- Carries a forklift's power electronics on a bulkhead and spreads their heat; the inverter gives off up to 80 W.
- Datum: lower left wall thread. Four M8 threads form a rectangle 499 wide and 489 high, with 8 mm spacers in front.
- Free wall: 35 mm beyond the threads at left, at right and above, 100 below.
- Units, 4.5 kg in all, each with two M5 screws one above the other. Middle (across, up) and screw pitch in mm:
  - inverter (102, 107), 178
  - fuse block (267, 82), 98
  - steering driver (402, 77), 128
  - contactor (252, 237), 98
  - key relay (162, 262), 68
  - converter (402, 232), 98
  - main fuse (152, 387), 118
  - safety controller (272, 397), 128
- Circuit board: (422, 387), four M3 spacers at 120 x 90.
- Units are changed from the front. 100 a year.

Heat settles the material. Aluminium 5052 spreads the inverter's 80 W over the whole plate, where steel conducts only about a third as well. The units cover about 0.10 m² of the 0.28 m² front. The free 0.18 m² sheds about 27 W at 30 K above the air, taking 5 W/m²K for bare aluminium in still air; that is an estimate to be tested. So the free front can't shed the full 80 W at that rise: the rest must leave by the inverter's own case and the plate's back, or the plate runs hotter. Matt paint on the free front, but not under the units, would double its share to about 54 W.

The plate is flat, 535 x 525 x 5 mm, laser-cut and then drilled and tapped in a jig. It reaches 18 mm beyond the wall screws, and its corners are rounded to 10 mm.

Nuts behind the plate could not be held in an 8 mm gap, so all twenty unit and board holes are tapped. Five millimetres gives an M5 screw six turns, enough for 4.5 kg shared among sixteen screws. The four wall holes are 9 mm, which leaves the M8 screws some room to find their nuts.

CAD program (FreeCAD, mm):

```python
"""Panel. Carries the electrics and spreads their heat.

Drawn in the truck's coordinates: x points out of the wall, y to the right and z up, as seen from the front.
The brief's datum, the lower left wall thread, is at y = -402, z = 493; the wall's face is at x = 687.
"""

import FreeCAD as App
import Part
from FreeCAD import Vector

X = Vector(1, 0, 0)
SIDES = (-1, 1)
WALL_T = 5
BULKHEAD_X = 682
ROOM_X = BULKHEAD_X + WALL_T
PANEL_Y = (-420, 115)
PANEL_Z = (475, 1000)
PANEL_T = 5
PANEL_GAP = 8
PANEL_X = ROOM_X + PANEL_GAP + PANEL_T


class Device:
    """A bought electrical unit with a mounting ear above and below: its middle on the panel, and its case."""

    def __init__(self, y, z, width, height, depth):
        self.y = y
        self.z = z
        self.width = width
        self.height = height
        self.depth = depth


EAR = 18
INVERTER = Device(-300, 600, 155, 160, 75)
STEER_DRIVER = Device(0, 570, 110, 110, 45)
CONVERTER = Device(0, 725, 120, 80, 45)
CONTACTOR = Device(-150, 730, 70, 80, 65)
MAIN_FUSE = Device(-250, 880, 50, 100, 35)
SAFETY_UNIT = Device(-130, 890, 100, 110, 80)
KEY_RELAY = Device(-240, 755, 45, 50, 50)
FUSE_BLOCK = Device(-135, 575, 60, 80, 35)
BOARD_AT = (20, 880)
BOARD_HOLES = (120, 90)

FREE = {3: 3.4, 4: 4.5, 5: 5.5, 6: 6.6, 8: 9, 10: 11, 12: 13.5, 16: 17.5}


def through_hole(d, y, z):
    """A cutter through the panel, 1 mm proud of both faces."""
    return Part.makeCylinder(d / 2, PANEL_T + 2, Vector(PANEL_X + 1, y, z), -X)


PANEL_CORNERS = [(y, z) for y in (PANEL_Y[0] + 18, PANEL_Y[1] - 18) for z in (PANEL_Z[0] + 18, PANEL_Z[1] - 18)]


def ears(device):
    """The two screws of a device, in its own frame."""
    return [(0, s * (device.height + EAR) / 2) for s in SIDES]


DEVICES = (INVERTER, STEER_DRIVER, CONVERTER, CONTACTOR, MAIN_FUSE, FUSE_BLOCK, SAFETY_UNIT, KEY_RELAY)
BOARD_POINTS = [(i * BOARD_HOLES[0] / 2, j * BOARD_HOLES[1] / 2) for i in SIDES for j in SIDES]

# Threads are drawn at their full diameter
PANEL_DEVICE_HOLES = [through_hole(5, d.y + u, d.z + v) for d in DEVICES for u, v in ears(d)]
PANEL_BOARD_HOLES = [through_hole(3, BOARD_AT[0] + u, BOARD_AT[1] + v) for u, v in BOARD_POINTS]
PANEL_HOLES = PANEL_DEVICE_HOLES + PANEL_BOARD_HOLES

panel = Part.makeBox(PANEL_T, PANEL_Y[1] - PANEL_Y[0], PANEL_Z[1] - PANEL_Z[0],
                     Vector(PANEL_X - PANEL_T, PANEL_Y[0], PANEL_Z[0]))
panel = panel.makeFillet(10, [e for e in panel.Edges if abs(e.Length - PANEL_T) < 1e-6])
corner_holes = [through_hole(FREE[8], y, z) for y, z in PANEL_CORNERS]

result = panel.cut(corner_holes + PANEL_HOLES)
Part.show(result)
```
